- Joins the deck and bottom plate of a benchtop instrument cabinet at its corners. One part must serve all four, although neighbouring corners are mirror images.
- Datum: centre of the deck's 38 mm corner rounding; x points to the cabinet's side, y to its front or rear.
- The plates are flat and 158 mm apart. Both have holes for M6 rods at (7.5, 23) and (7.5, −18.5), threaded in the deck.
- A front or rear panel of 2 mm sheet has its faces at y = 34.3 and 36.3. Its edge reaches x = 4.6 and needs holding along its height.
- A side panel lies on the plane x = 38, with holes for M6 screws at y = −17, 18 mm from either plate.
- Load: a quarter of 45 kg, and the pull of the two rods, up to 5 kN each.
- Indoor use, wiped with wet cloths.
- 400 a year.

Everything this post does is the same along its height except two screw holes, so I make it an extrusion in 6063-T6, sawn to 158 mm. Its three closed voids, the hollow and the two rod holes, take a hollow die with three cores. At 63 m a year that is still worth having; milling 400 posts is not.

The outside follows the 38 mm rounding and runs on 26 mm as a flat for the side panel. A groove 2.4 mm wide and 5 deep takes the 2 mm sheet with 0.4 mm of play. The outer wall is 5 mm. Two places stay solid: a corner round the first rod, and a 15 mm bar that holds the second rod's 7 mm hole and the side panel's M6 threads, 12 mm deep.

Those threads are 18 mm from both ends, so a post turned upside down is its own mirror image. The rods press with 10 kN on more than 1,000 mm² of metal, which is less than 10 MPa; the weight of 110 N adds about 0.1.

The part in CadQuery (millimetres):

```python
"""Corner post."""

import math
import cadquery as cq

DECK_TOP = 184
PLATE = 12
CABINET_DEPTH = 520
CORNER = 38
PAD_HEIGHT = 2
FLOOR_TOP, DECK_UNDER = PAD_HEIGHT + PLATE, DECK_TOP - PLATE
POST_HEIGHT = DECK_UNDER - FLOOR_TOP
POST_Y = CABINET_DEPTH / 2 - CORNER
POST_LEG, POST_GROOVE, POST_LIP, POST_TAP = 26, (2.4, 5), 1.5, 12
TIE_AT = [(7.5, 23), (7.5, -18.5)]
PANEL_SCREW_Y, PANEL_SCREW_Z = 205, (18, 140)
PITCH = {2: 0.4, 2.5: 0.45, 3: 0.5, 4: 0.7, 5: 0.8, 6: 1, 8: 1}  # pitch of each thread; M8 is the fine M8 x 1


def tapped(thread, points, mouth, depth, plane="XY"):
    """Blind threads from mouth, depth deep (negative: downward), with the tap drill running on two pitches."""
    core = (thread - PITCH[thread]) / 2
    drilled = depth + math.copysign(2 * PITCH[thread], depth)
    start = cq.Workplane(plane).workplane(offset=mouth)
    threads = start.pushPoints(points).circle(thread / 2).extrude(depth)
    return threads.union(start.pushPoints(points).circle(core).extrude(drilled))


def post_hollow():
    radius = CORNER - 5
    step_x, step_y = TIE_AT[0][0] + 7.5, TIE_AT[0][1] - 7.5
    low = TIE_AT[1][1] + 7.5
    angle = math.acos(step_x / radius)
    return (
        cq.Workplane("XY")
        .moveTo(4, low)
        .lineTo(radius, low)
        .lineTo(radius, 0)
        .threePointArc(
            (radius * math.cos(angle / 2), radius * math.sin(angle / 2)),
            (step_x, radius * math.sin(angle)),
        )
        .lineTo(step_x, step_y)
        .lineTo(4, step_y)
        .close()
        .extrude(POST_HEIGHT)
        .edges("|Z")
        .filter(lambda e: abs(e.Center().y) > 1)
        .fillet(2)
    )


POST_THREADS = [(PANEL_SCREW_Y - POST_Y, z) for z in PANEL_SCREW_Z]

groove = (
    cq.Workplane("XY")
    .box(POST_GROOVE[1], POST_GROOVE[0], POST_HEIGHT, centered=False)
    .translate((0, CORNER - POST_LIP - POST_GROOVE[0], 0))
)
ties = cq.Workplane("XY").pushPoints(TIE_AT).circle(3.5).extrude(POST_HEIGHT)

result = (
    cq.Workplane("XY")
    .moveTo(0, -POST_LEG)
    .lineTo(CORNER, -POST_LEG)
    .lineTo(CORNER, 0)
    .threePointArc((CORNER * math.sqrt(0.5), CORNER * math.sqrt(0.5)), (0, CORNER))
    .close()
    .extrude(POST_HEIGHT)
    .cut(groove)
    .cut(ties)
    .cut(post_hollow())
    .cut(tapped(6, POST_THREADS, CORNER, -POST_TAP, "YZ"))
)
```
